A captive M3 screw on a plug-in card needs a fixed seat and guide. The board is 1.57 mm thick with a plated 5.7 mm hole; heights count from its top. A server standoff slides across the underside, so nothing may project there. The screw moves 4 mm and floats 0.3 mm each way. Its head, 6.6 mm across, must stop 6.0 mm up and can clamp with 500 N. A spring of 4.9 mm outside and 4.1 mm inside diameter stands around the screw on a seat 0.8 mm up. The screw's cap has a skirt of 7.9 mm bore with an inward lip, 6.7 mm in bore and 0.6 mm thick. That lip must be caught with its top at 5.5 mm and run freely down until its underside is 0.9 mm up. We need 50,000 a year.

Everything here is round and concentric, so it is turned from free-cutting steel in one chucking and nickel-plated.

The tail is 5.8 mm over its knurl, 0.1 mm tight in the hole, with a small lead-in. It is 1.4 mm long and so ends 0.17 mm inside the board. A 7.3 mm seat, 0.7 mm thick, spreads the clamp load on the board and stays 0.2 mm below the lip at the bottom of its stroke.

Above it a 6.1 mm neck guides the lip with 0.3 mm of play all round. The 7.3 mm top flange, 0.5 mm thick, is 0.6 mm wider than the lip's bore, so it keeps the screw captive wherever it floats.

Inside, a 5.2 mm well takes the spring, and a 4 mm bore through its floor clears the screw. That leaves a neck wall of 0.45 mm, or 8 mm²: 500 / 8 = 63 MPa, low for steel.

The model, in FreeCAD:

```python
"""Ferrule. Its tail ends inside the board, so that the server's standoff meets the earth pad and the screw clamps the board."""

import FreeCAD as App
import Part
from FreeCAD import Vector

CAP_Z = 4.9
FERRULE_BORE = 4
FLANGE_D = 7.3
TAIL_D = 5.8
TAIL_L = 1.4
TAIL_LEAD = (0.15, 0.3)
FERRULE_D, FLANGE_T, SEAT_T, WELL_D, WELL_Z = 6.1, 0.5, 0.7, 5.2, 0.8  # the cap's lip runs on a neck between flange and seat
LIP_T = 0.6
FERRULE_H = CAP_Z + LIP_T + FLANGE_T

neck, (lead_r, lead_l) = FERRULE_H - FLANGE_T, TAIL_LEAD

profile = [
    (FERRULE_BORE / 2, -TAIL_L), (TAIL_D / 2 - lead_r, -TAIL_L), (TAIL_D / 2, lead_l - TAIL_L), (TAIL_D / 2, 0),
    (FLANGE_D / 2, 0), (FLANGE_D / 2, SEAT_T), (FERRULE_D / 2, SEAT_T), (FERRULE_D / 2, neck), (FLANGE_D / 2, neck),
    (FLANGE_D / 2, FERRULE_H), (WELL_D / 2, FERRULE_H), (WELL_D / 2, WELL_Z), (FERRULE_BORE / 2, WELL_Z),
]
points = [Vector(r, 0, z) for r, z in profile]
face = Part.Face(Part.makePolygon(points + points[:1]))

result = face.revolve(Vector(0, 0, 0), Vector(0, 0, 1), 360)
Part.show(result)
```
